A short shaft carries the belt's drive into the reducer that bends a robot's wrist. All positions run outward from its inner end, in millimetres.

- 0 to 5: ball bearing, bore 6
- 5 to 17: passage through the reducer, 14 across
- 18 to 31: wave generator, bore 8, hub 13 across at its inner end
- 31 to 37: ball bearing, bore 8
- 37 to 40: hardened seal ring, bore 8
- 40 to 53: toothed pulley, bore 8

A shim, nominally 0.5 and picked from 0.2 to 1.1, goes on the inner side of the generator to set the end play. Generator and pulley each have a 2 × 2 × 6 key, 1.2 deep in the shaft. A disc and an M3 screw close the outer end and must clamp the whole row.

Torque peaks at 0.9 N m, belt load at 120 N, speed at 6,000 rpm. We build 1,500 a year.

The row of parts needs something to be clamped against. An 11 mm collar from 15 to 17.5 does that: it leaves 0.5 for the shim, and turns in the 14 mm bore with 1.5 to spare all round.

Inside the collar the shaft is 8, then 6 for the inner bearing. Outside it stays 8 to the end, so everything beyond the collar slides on from there. It stops at 52.5, half a millimetre inside the pulley, so the M3 screw presses on the row.

The belt pulls 14 mm outside the outer bearing's middle: 120 × 14 = 1,680 N mm, or about 33 MPa on an 8 mm shaft. Each key bears about 225 N on some 3 mm², 70 MPa. Quenched and tempered 42CrMo4 takes both and can be turned and milled after heat treatment, so nothing distorts later.

The model, in build123d:

```python
"""Input shaft, along z. Its inner end stands at z = 19, so heights here are 19 more than the positions in the brief."""

import math
from dataclasses import dataclass
from build123d import *

X, Y, Z = Vector(1, 0, 0), Vector(0, 1, 0), Vector(0, 0, 1)
PITCH = {3: 0.5, 4: 0.7, 5: 0.8, 6: 1, 8: 1.25, 10: 1.5, 12: 1.75, 14: 2, 16: 2, 20: 1.5, 40: 1.5}  # ISO 261; M20 and M40 as for glands, EN 60423
LEAD_IN, FINE_EDGE = 0.5, 0.3  # chamfers at seats and spigots, and on the wrist's small pieces


@dataclass
class Holes:
    """Like holes: their mouths, the way out of the metal, size and depth. kind: drilled, reamed or tapped; sunk: depth of a counterbore; run: the drill's depth, where it goes on past a thread or a reamed seat."""
    at: list
    out: Vector
    d: float
    depth: float
    kind: str = "drilled"
    through: bool = True
    sunk: float = 0
    sunk_d: float = 0
    run: float = 0


def facing(out, x=0, y=0, z=0):
    """The plane through a point that looks along an axis."""
    return Plane((x, y, z), x_dir=Y if abs(Vector(out).X) > 1e-6 else X, z_dir=out)


def even(count, first=0):
    return [first + k * 360 / count for k in range(count)]


def polar(radius, angle):
    return radius * math.cos(math.radians(angle)), radius * math.sin(math.radians(angle))


def circle_of(diameter, angles):
    return [polar(diameter / 2, angle) for angle in angles]


def drilled(face, spots, d, depth, kind="drilled", through=True):
    return Holes([face.from_local_coords(spot) for spot in spots], face.z_dir, d, depth, kind, through)


def tapped(face, spots, size, depth, through=False):
    return drilled(face, spots, size, depth, "tapped", through)


@dataclass(frozen=True)
class Motor:
    """AC servo motor: the flange's face at z = 0, the shaft toward -z; frame, brake and encoder end at their figures."""
    side: int
    brake_side: int
    pilot: int
    bolt_circle: int
    bolt: int
    flange: int
    frame: int
    brake: int
    encoder: int
    encoder_d: int
    shaft_d: int
    shoulder: int
    shaft_end: float
    end_screw: int
    key: tuple  # DIN 6885: width, length, depth in the shaft, depth in the hub
    bearing: tuple  # bore, outside, width
    plugs: tuple  # power, encoder

    @property
    def bolts(self):
        return circle_of(self.bolt_circle, even(4, 45))

    @property
    def key_at(self):
        return -(self.shoulder + self.shaft_end) / 2


WRIST_MOTOR = Motor(side=60, brake_side=58, pilot=50, bolt_circle=70, bolt=4, flange=6, frame=42, brake=60, encoder=82, encoder_d=40,
                    shaft_d=8, shoulder=10, shaft_end=22.5, end_screw=3, key=(2, 6, 1.2, 1), bearing=(12, 28, 8), plugs=("Micro-Fit 2x3", "Micro-Fit 2x4"))
GENERATOR_HUB_D = 11
WAVE_L = 26
HUB_L = 13
INPUT_BEARING = (8, 19, 6)
PILOT_BEARING = (6, 13, 5)
INPUT_SEAL = (12, 16, 3)
SEAL_TRACK = (INPUT_BEARING[0], INPUT_SEAL[0], INPUT_SEAL[2])  # a hard ring between the J5 input's bearing and its pulley
INPUT_SHIM = (INPUT_BEARING[0], 14, 0.5)  # DIN 988, on the J5 input shaft's collar: picked from 0.2 to 1.1, so that the shaft has up to 0.1 of end play between its two bearings
DECK_Y = 46
STAND_OFF = {"J5": SEAL_TRACK[2], "J6": 0}  # the J5 belt's whole drive stands further out, by the room of its shaft seal
J5_OUTPUT_Y = 24
J5_UNIT_Y = J5_OUTPUT_Y + WAVE_L
PULLEY_Y = DECK_Y + WRIST_MOTOR.shoulder
SHAFT_END_Y, END_THREAD = DECK_Y + WRIST_MOTOR.shaft_end, 8
J5_SHAFT_FROM, J5_SHIM_Y = J5_OUTPUT_Y - PILOT_BEARING[2], J5_UNIT_Y - HUB_L - INPUT_SHIM[2]
J5_COLLAR = (GENERATOR_HUB_D, J5_SHIM_Y - 2.5, J5_SHIM_Y)
J5_SHAFT_KEYS, J5_SHAFT_END = (J5_UNIT_Y - HUB_L / 2, PULLEY_Y + STAND_OFF["J5"] + HUB_L / 2), SHAFT_END_Y + STAND_OFF["J5"]
OUTER_END_HOLE, J5_END_HOLE = (tapped(facing(Z, z=z), [(0, 0)], WRIST_MOTOR.end_screw, END_THREAD) for z in (SHAFT_END_Y, J5_SHAFT_END))


def outline(corners):
    """A sketch through corners (u, v) or (u, v, radius)."""
    with BuildSketch() as sketch:
        Polygon(*[corner[:2] for corner in corners], align=None)
        for u, v, radius in (corner for corner in corners if corner[2:] and corner[2]):
            fillet(sketch.vertices().sort_by_distance((u, v, 0))[0], radius)
    return sketch.sketch


def stadium(u0, u1, radius):
    with BuildSketch() as sketch:
        with Locations(((u0 + u1) / 2, 0)):
            SlotCenterToCenter(u1 - u0, 2 * radius)
    return sketch.sketch


def prism(sketch, plane, start, end, mode=Mode.ADD):
    """Extrudes a sketch between two heights over a plane."""
    return extrude(plane.offset(start) * sketch, end - start, dir=plane.z_dir, mode=mode)


def spin(profile, axis=Plane.XY, mode=Mode.ADD):
    """Revolves corners (radius, height) about a plane's normal."""
    return revolve(axis.location * (Plane.XZ * outline(profile)), Axis(axis.origin, axis.z_dir), mode=mode)


def stepped(outside, inside=(), edge=LEAD_IN, drilled_d=0):
    """A turned profile from rows (diameter, from, to), both lists rising, with its outer corners chamfered, but for those of a drilled hole."""
    ends = [(0, outside[-1][2]), (0, outside[0][1])]
    corners = [(d / 2, h) for d, *span in outside for h in span] + ([(d / 2, h) for d, *span in inside for h in span][::-1] or ends)
    profile = []
    for before, here, after in zip(corners[-1:] + corners, corners, corners[1:] + corners[:1]):
        back, on = Vector(before) - Vector(here), Vector(after) - Vector(here)
        size = min(edge, round(0.4 * min(back.length, on.length), 1))
        if 2 * here[0] > drilled_d and on.cross(back).Z > 0 and size:
            profile += [tuple(Vector(here) + way.normalized() * size)[:2] for way in (back, on)]
        else:
            profile.append(here)
    return profile


def pilot_of(holes):
    """Diameter and full depth of the drill that makes or opens these holes."""
    if holes.kind == "tapped":
        return round(holes.d - PITCH[holes.d] + 0.01, 1), holes.run or holes.depth + (0 if holes.through else 3 * PITCH[holes.d])
    if holes.kind == "reamed":
        return holes.d - 0.2, holes.run or holes.depth + (0 if holes.through else 1)
    return holes.d, holes.depth


def cut_holes(*patterns):
    for holes in patterns:
        drill, deep = pilot_of(holes)
        mouth = [(holes.sunk_d / 2, 0), (holes.sunk_d / 2, -holes.sunk)] if holes.sunk else []
        below = [(drill / 2, -holes.depth), (drill / 2, -deep)] if deep > holes.depth else []
        point = 0 if holes.through else drill / 2 * math.tan(math.radians(20))
        with BuildPart() as cutter:
            spin([(0, 0), *mouth, (holes.d / 2, -holes.sunk), (holes.d / 2, -holes.depth), *below, (0, -deep - point)])
        add([cutter.part.moved(Plane(at, z_dir=holes.out).location) for at in holes.at], mode=Mode.SUBTRACT)


def key_plane(motor, height):
    """The floor of a key seat on +x of a shaft."""
    return Plane((motor.shaft_d / 2 - motor.key[2], 0, height), x_dir=Z, z_dir=X)


def cut_key_seat(motor, height):
    width, length = motor.key[:2]
    prism(stadium((width - length) / 2, (length - width) / 2, width / 2), key_plane(motor, height), 0, width, Mode.SUBTRACT)


J5_SHAFT = stepped([(PILOT_BEARING[0], J5_SHAFT_FROM, J5_OUTPUT_Y), (INPUT_BEARING[0], J5_OUTPUT_Y, J5_COLLAR[1]), J5_COLLAR, (INPUT_BEARING[0], J5_SHIM_Y, J5_SHAFT_END)], edge=FINE_EDGE)

with BuildPart() as shaft:
    spin(J5_SHAFT)
    for height in J5_SHAFT_KEYS:
        cut_key_seat(WRIST_MOTOR, height)
    cut_holes(J5_END_HOLE)

result = shaft.part
```
